A horse mouth speculum is held open on each side by a toothed bar between its arms. This is the left one; 1,500 a year. The datum is its pivot with the jaws shut, as (back, up) in mm.

- Pivot: a 7.9 mm shank, in a slot 6.2 mm wide. As the jaws open, the pivot swings rearward about the hinge at (55.5, 60.5).
- Catch: a fixed edge at (76, −5.5), its rear face undercut 4° and its front a sill that falls away forward at 30°. The bar passes over it through a window 7 mm wide that reaches up to 43.5.
- It must lock at about 6.5, 13.5, 20, 26 and 32.5° of opening, click over by itself on the way, and not be lifted out by load.
- A spring, 9 mm outside and 6 mm inside, pushes rearward with 99 N at (16, 18.5), its axis falling 12° rearward.
- Peak pull in any notch: 5.8 kN.
- A thumb behind the window must lift it with 25 N at most, from the outer side.
- Wet, dirty, disinfected daily.

The teeth carry 5.8 kN and must resist wear, so the bar is 420 stainless at 46 HRC. It is forged flat, parted on its middle with 5° draft; the teeth are then milled and the eye reamed to 8 mm.

The blade is 6 mm thick to run in the slot. That leaves 0.1 mm a side, closer than a forging comes out of the die and the hardening, so it is forged with 0.5 mm to spare on each flank and ground to 6 mm after hardening. The catch works about 70 mm from the hinge, so 6.5° steps need teeth 8 mm apart. The bar tilts further in each notch, so the faces lean from 7.5° at the outermost tooth to 17.5° at the innermost. Each then lies flat on the undercut catch and is drawn in by the load. Sloping ramps let the bar click over.

The pull runs below the middle of the blade and bends it, so the back is humped over the gullets. Their roots are R1.6, and R2.5 at the innermost.

A 5.5 mm spigot locates the spring. The paddle, 28 × 14 mm, stands out on the outer side about 143 mm from the pivot: 99 × 21 / 143 = 15 N to lift it with the jaws shut.

The part in CadQuery (millimetres):

```python
"""Left ratchet bar."""

import cadquery as cq
import math

LEFT = 1
BLADE_T = 6
BAR_OUTLINE = [(-8.5, -13, 8), (28, 2, 8), (73, -11.5, 6), (108, 19, 14), (123, 7, 4), (140, 12, 0), (139, 16, 0), (129, 13, 3),
               (111, 30, 22), (80, 24.5, 40), (48, 33, 30), (17.5, 25.5, 2), (14.4, 11, 2.5), (6, 13, 6), (-8.5, 5, 8)]
BAR_EDGE, DRAFT = 1.5, 5  # it is forged flat, parted on its middle
TOOTH_FIRST, TOOTH_PITCH = 36, 8
TEETH = [(2, 17.5, 9.3, 2.5), (-1, 16.5, 8.4, 1.6), (-3.7, 14, 8.6, 1.6), (-6, 11, 8.8, 1.6), (-7.6, 7.5, 8.9, 1.6)]
TIP_R, TOOTH_LAND, HEEL_R = 0.5, 3.5, 2.5
TEETH_FROM, TEETH_TO = (14, -4.5), (92, 4)  # where the milled edge runs out
PADDLE_AT, PADDLE_L, PADDLE_W, PADDLE_T = cq.Location((129, 12, 0), (0, 0, 1), 11), 28, 14, 5.5
SPRING_SEAT = cq.Location((16, 18.5, 0), (0, 0, 1), -12)  # x along the spring, which leans the way that its seat swings
SPIGOT_D = 5.5
SPIGOT_L = 5
BORE_D = 8


def roundings(corners):
    """For each corner (x, y, radius): where its arc starts and ends, and its radius, negative in a left turn."""
    points, arcs = [cq.Vector(x, y, 0) for x, y, _ in corners], []
    for k, (p, (_, _, radius)) in enumerate(zip(points, corners)):
        come, go = (p - points[k - 1]).normalized(), (points[(k + 1) % len(points)] - p).normalized()
        reach = radius * math.tan(come.getAngle(go) / 2)
        arcs.append((p - come * reach, p + go * reach, math.copysign(radius, go.cross(come).z)))
    return arcs


def outline(corners):
    """A closed wire from corners (x, y, radius)."""
    arcs = roundings(corners)
    sketch = cq.Workplane("XY").moveTo(arcs[-1][1].x, arcs[-1][1].y)
    for start, end, radius in arcs:
        sketch = sketch.lineTo(start.x, start.y)
        if radius:
            sketch = sketch.radiusArc((end.x, end.y), radius)
    return sketch.close()


def teeth():
    """Corners of the toothed edge. The faces are undercut, so that the bite draws the bar into its notch."""
    corners = []
    for k, (y, lean, height, root) in enumerate(TEETH):
        tip = cq.Location((TOOTH_FIRST + k * TOOTH_PITCH, y, 0), (0, 0, 1), -lean)
        corners += [(*point(tip, u, v)[:2], r) for u, v, r in ((0, height, root), (0, 0, TIP_R), (TOOTH_LAND, 0, HEEL_R))]
    return [(*TEETH_FROM, 0), *corners, (*TEETH_TO, 0)]


def bar_blank(side):
    """The forging, drawn with its flanks already ground: a blade with the spring's spigot, and the thumb paddle standing out from its outer face."""
    half = BLADE_T / 2
    reach = PADDLE_W - half
    top = PADDLE_T / 2 - (reach + 1) * math.tan(math.radians(DRAFT))
    paddle = (
        cq.Workplane("YZ")
        .polyline([(-PADDLE_T / 2, 0), (PADDLE_T / 2, 0), (top, reach + 1), (-top, reach + 1)])
        .close()
        .extrude(PADDLE_L)
        .intersect(
            cq.Workplane("XZ").center(PADDLE_L / 2, 0).slot2D(PADDLE_L, 2 * reach).extrude(PADDLE_T, both=True)
        )
        .edges()
        .filter(lambda edge: edge.Center().z > 1 and edge.Length() > PADDLE_T)
        .fillet(BAR_EDGE)
        .mirror("XY", union=True)
        .cut(
            cq.Workplane("XY")
            .box(3 * PADDLE_L, 2 * PADDLE_T, 2 * reach)
            .translate((0, 0, -side * (half + reach)))
        )
    )
    spigot = (
        cq.Workplane(cq.Plane(SPRING_SEAT))
        .polyline([(2, 0), (2, SPIGOT_D / 2), (SPIGOT_D / 2 - SPIGOT_L, SPIGOT_D / 2), (-SPIGOT_L, 0)])
        .close()
        .revolve(360, (0, 0, 0), (1, 0, 0))
    )
    return (
        outline(BAR_OUTLINE)
        .extrude(half, taper=DRAFT)
        .faces(">Z")
        .edges()
        .fillet(BAR_EDGE)
        .mirror("XY", union=True)
        .union(cq.Workplane(obj=paddle.val().moved(PADDLE_AT)))
        .union(spigot)
    )


def point(place, u, v):
    return (place * cq.Location((u, v, 0))).toTuple()[0]


side = LEFT

result = (
    bar_blank(side)
    .cut(outline(teeth() + [(TEETH_TO[0], -20, 0), (TEETH_FROM[0], -20, 0)]).extrude(BLADE_T, both=True))
    .cut(cq.Workplane("XY").circle(BORE_D / 2).extrude(BLADE_T, both=True))
)
```
